This piece turns the planets' push into output torque in a small gearhead, and runs directly on the output bearing's rollers. z runs rearward from its front face.

- Front: an output shaft with a 24 mm spigot, 4 long, and six M6 screws on a 45 mm circle, the first at 15°.
- A 55 mm lip seal touches at z = 5.
- 36 crossed rollers, 5 mm, on a 64 mm pitch circle at z = 11.5. The outer race is bored 65, and 60.5 before z = 7.
- A 16 mm sun gear enters from the rear; its 13 × 5 bearing slides in to z = 16.
- Four planets, 22.4 over the tips and 10 wide, centred at z = 27 on a 36 mm circle at 0, 90, 180 and 270°, with a 0.5 washer each side and 0.2 play. They turn on 6 mm pins.
- A 56.3 mm ring gear surrounds it from z = 21.5. The next stage starts at z = 40.
- 34.2 N·m peak; 800 N across and 2,800 N outward, 32 mm in front.
- Greased. 3,000 a year.

Each pin takes 34.2/(4 × 0.018) = 475 N, and wants support on both sides of its planet. So front plate, rear plate and four posts are one piece, turned from 42CrMo4. The steel lets me induction harden the roller track alone and leave threads and pin holes tough.

The cage is 54 mm across, 1.15 clear of the ring gear, and the whole piece is 37 long. Four milled windows, 25.6 × 11.2, pass the planets with 1.6 at each side and set their end play. The posts left between them are about 11 mm on a side.

The pin holes are reamed to 5.97 for a press fit, all in one set-up, because their spacing decides how the planets share the load. The V track is ground at z = 11.5, with a 0.9 wide relief at its root for the wheel. The seal runs on a plain 55 mm diameter in front of it. The seat for the sun's bearing is bored 5.4 deep, so the bearing has room to slide.

The part in CadQuery (millimetres):

```python
"""Output carrier."""

import math
import cadquery as cq

PITCH = {2: 0.4, 3: 0.5, 4: 0.7, 6: 1.0, 8: 1.25}
POINT = 0.3  # a 118 degree drill point, in diameters


def around(count, start=0.0):
    return [start + k * 360 / count for k in range(count)]


def polar(r, angle):
    return r * math.cos(math.radians(angle)), r * math.sin(math.radians(angle))


def circle_of(diameter, angles):
    return [polar(diameter / 2, a) for a in angles]


MODULE = 0.6
OUT_SUN_TEETH, OUT_PLANET_TEETH, OUT_PLANET_W, OUT_ANGLES = 24, 36, 10, around(4)
OUT_PCD = MODULE * (OUT_SUN_TEETH + OUT_PLANET_TEETH)
PIN_D = 6
OUT_PIN_L = 21.8
PIN_HOLE = PIN_D - 0.03  # an undersize reamer
THRUST_T = 0.5
END_PLAY = 0.2
OUT_GAP = OUT_PLANET_W + 2 * THRUST_T + END_PLAY
OUT_STAGE_AT = 0
BEARINGS = {"686": (6, 13, 5, 8.2), "6902": (15, 28, 7, 19.2), "698": (8, 19, 6, 11.5), "626": (6, 19, 6, 10.2)}
PILOT_OD = BEARINGS["686"][1]
CARRIER_AT = -27
HUB_SPIGOT_D = 24
HUB_SPIGOT_L = 4
HUB_PCD = 45
HUB_ANGLES = around(6, 15)
HUB_THREAD = (9.5, 11.5)
TRACK_AT = -15.5
TRACK_PCD = 64
ROLLER_D = 5
VEE = ROLLER_D / math.sqrt(2)  # to each corner of the square track; it is gauged, and rollers are picked 0.002 over it for preload
LAND = 0.5  # from the pitch circle to each ring
SEAL_BORE = 55
CAGE_D, CAGE_BORE, CARRIER_L, LAND_L = 54, 26, 37, 8
TRACK_Z, WINDOW_Z = TRACK_AT - CARRIER_AT, OUT_STAGE_AT - CARRIER_AT
WINDOW_W, WINDOW_R, WINDOW_FLOOR = 25.6, 3.2, 8.5
PILOT_AT = -11
PILOT_Z = PILOT_AT - CARRIER_AT
INNER_TRACK = [(TRACK_PCD - 2 * LAND, TRACK_Z - VEE + LAND), (TRACK_PCD - 2 * VEE, TRACK_Z), (TRACK_PCD - 2 * LAND, TRACK_Z + VEE - LAND)]
TRACK_RELIEF = (56.2, 0.9)  # diameter, width
CARRIER_OUTSIDE = [(SEAL_BORE, 0, "C0.8"), (SEAL_BORE, TRACK_Z - LAND_L / 2, "R0.5"), (TRACK_PCD - 2 * LAND, TRACK_Z - LAND_L / 2, "C0.3"), *INNER_TRACK,
                   (TRACK_PCD - 2 * LAND, TRACK_Z + LAND_L / 2, "C0.3"), (CAGE_D, TRACK_Z + LAND_L / 2, "R0.8"), (CAGE_D, CARRIER_L, "C0.5")]
CARRIER_RECESS = [(HUB_SPIGOT_D, 0, "C0.5"), (HUB_SPIGOT_D, HUB_SPIGOT_L + 1), (0, HUB_SPIGOT_L + 1)]
CARRIER_INSIDE = [(0, PILOT_Z - 1), (10, PILOT_Z - 1), (10, PILOT_Z), (PILOT_OD, PILOT_Z), (PILOT_OD, WINDOW_Z - OUT_GAP / 2, "C0.3"),
                  (CAGE_BORE, WINDOW_Z - OUT_GAP / 2), (CAGE_BORE, CARRIER_L, "C0.5")]  # the pilot bearing slides into its seat


def turned(outside, inside):
    """The half section of a turned piece: the outside from front to rear, and the bore likewise."""
    corners = [*outside, *inside[::-1]]
    points = [(c[0] / 2, c[1]) for c in corners]
    section = cq.Sketch().polygon([*points, points[0]])
    for d, z, edge in (c for c in corners if len(c) > 2):
        section.reset().vertices(cq.selectors.NearestToPointSelector((d / 2, z, 0)))
        if edge[0] == "C":
            section.chamfer(float(edge[1:]))
        else:
            section.fillet(float(edge[1:]))
    return section.reset()


def drilled(d, depth):
    """A blind hole with its drill point, from z = 0 down."""
    return (
        cq.Workplane("XZ")
        .polyline([(0, 0), (d / 2, 0), (d / 2, -depth), (0, -depth - POINT * d)])
        .close()
        .revolve(360, (0, 0, 0), (0, 1, 0))
    )


def tapped(d, depths):
    """A blind tapped hole, from z = 0 down: the depths of thread and of drilling."""
    return cq.Workplane("XY").circle(d / 2).extrude(-depths[0]).union(drilled(round(d - PITCH[d], 1), depths[1]))


carrier = (
    cq.Workplane("XZ")
    .placeSketch(turned(CARRIER_OUTSIDE, CARRIER_RECESS + CARRIER_INSIDE))
    .revolve(360, (0, 0, 0), (0, 1, 0))
)

relief = (
    cq.Workplane("XY", origin=(0, 0, TRACK_Z - TRACK_RELIEF[1] / 2))
    .circle(TRACK_PCD / 2)
    .circle(TRACK_RELIEF[0] / 2)
    .extrude(TRACK_RELIEF[1])
)
carrier = carrier.cut(relief)

window = (
    cq.Workplane("XY")
    .box(CAGE_D / 2, WINDOW_W, OUT_GAP, centered=(False, True, True))
    .edges("|X")
    .fillet(WINDOW_R)
    .translate((WINDOW_FLOOR, 0, WINDOW_Z))
)
for a in OUT_ANGLES:
    carrier = carrier.cut(window.rotate((0, 0, 0), (0, 0, 1), a))

pin_hole = (
    cq.Workplane("XY")
    .circle(PIN_HOLE / 2)
    .extrude(-(OUT_PIN_L + 0.5))
    .union(drilled(PIN_D - 0.2, OUT_PIN_L + 1.2))
)
for x, y in circle_of(OUT_PCD, OUT_ANGLES):
    carrier = carrier.cut(pin_hole.translate((x, y, CARRIER_L)))

hub_hole = tapped(6, HUB_THREAD).rotate((0, 0, 0), (1, 0, 0), 180)
for x, y in circle_of(HUB_PCD, HUB_ANGLES):
    carrier = carrier.cut(hub_hole.translate((x, y, 0)))

result = carrier
```
